The tyre of a small indoor robot's driven wheel sits on a steel ring, 62 mm in diameter and 30 mm wide, with a groove 6 mm wide and 1 mm deep round its middle. Covers of 61.6 mm diameter, with rims 1.5 mm wide, close both ends of the ring. Taking the ring's middle plane and axis as datum, the axle runs 40 mm above the ground, the robot's wall is 36 mm inward, and a load carrier hangs 45 mm above the axis. The wheel bears up to 90 N and drives with up to 1 N m on dry floors. The robot works out its heading from the distance between its two wheels' contact points, so contact should stay near the middle plane. 600 tyres a year.

Grip on smooth floors calls for natural rubber. It is moulded directly on the ring, since a stretched-on tyre could creep and spoil the measured travel. At 1 N m the bond carries 32 N over some 5,800 mm², almost nothing, and the rubber that fills the groove keys the tyre against moving sideways.

The section is peaked. It rises from a radius of 34 mm at the shoulders to 40 mm at a crown only 1.2 mm wide, so the tyre touches the floor near its middle plane and the contact distance stays defined. The mould parts at that crown, and each half draws off along its flank. The outer flank is straight, the inner one slightly hollow.

The rubber is 10 mm thick under the crown, where it fills the groove. It is 32 mm wide, so it stands 1 mm past the ring at each end and covers the joint with the wheel's covers. The shoulders are rounded to 2.5 mm.

The model, in CadQuery:

```python
"""Tyre."""

import cadquery as cq

TYRE_R = 40
TYRE_W = 32
TYRE_SHOULDER, TYRE_FLANK, TYRE_CROWN_W, TYRE_SHOULDER_R = 34, (36.5, 8), 1.2, 2.5  # the inner flank is hollow, the outer one straight
RING_OD = 62
RING_KEY = (6, 1)  # groove that keys the tyre: width, depth

half, (flank_r, flank_z) = TYRE_W / 2, TYRE_FLANK
bore, (key_w, key_depth) = RING_OD / 2, RING_KEY
outline = [
    (TYRE_SHOULDER, -half),
    (bore, -half),
    (bore, -key_w / 2),
    (bore - key_depth, -key_w / 2),
    (bore - key_depth, key_w / 2),
    (bore, key_w / 2),
    (bore, half),
    (TYRE_SHOULDER, half),
    (TYRE_R, TYRE_CROWN_W / 2),
    (TYRE_R, -TYRE_CROWN_W / 2),
]

section = cq.Sketch()
for start, end in zip(outline, outline[1:]):
    section = section.segment(start, end)
section = (
    section.arc(outline[-1], (flank_r, -flank_z), outline[0])
    .assemble()
    .vertices(cq.selectors.BoxSelector((TYRE_SHOULDER - 1, -half - 1, -1), (TYRE_SHOULDER + 1, half + 1, 1)))
    .fillet(TYRE_SHOULDER_R)
    .reset()
)

result = cq.Workplane("XZ").placeSketch(section).revolve(360, (0, 0, 0), (0, 1, 0))
```
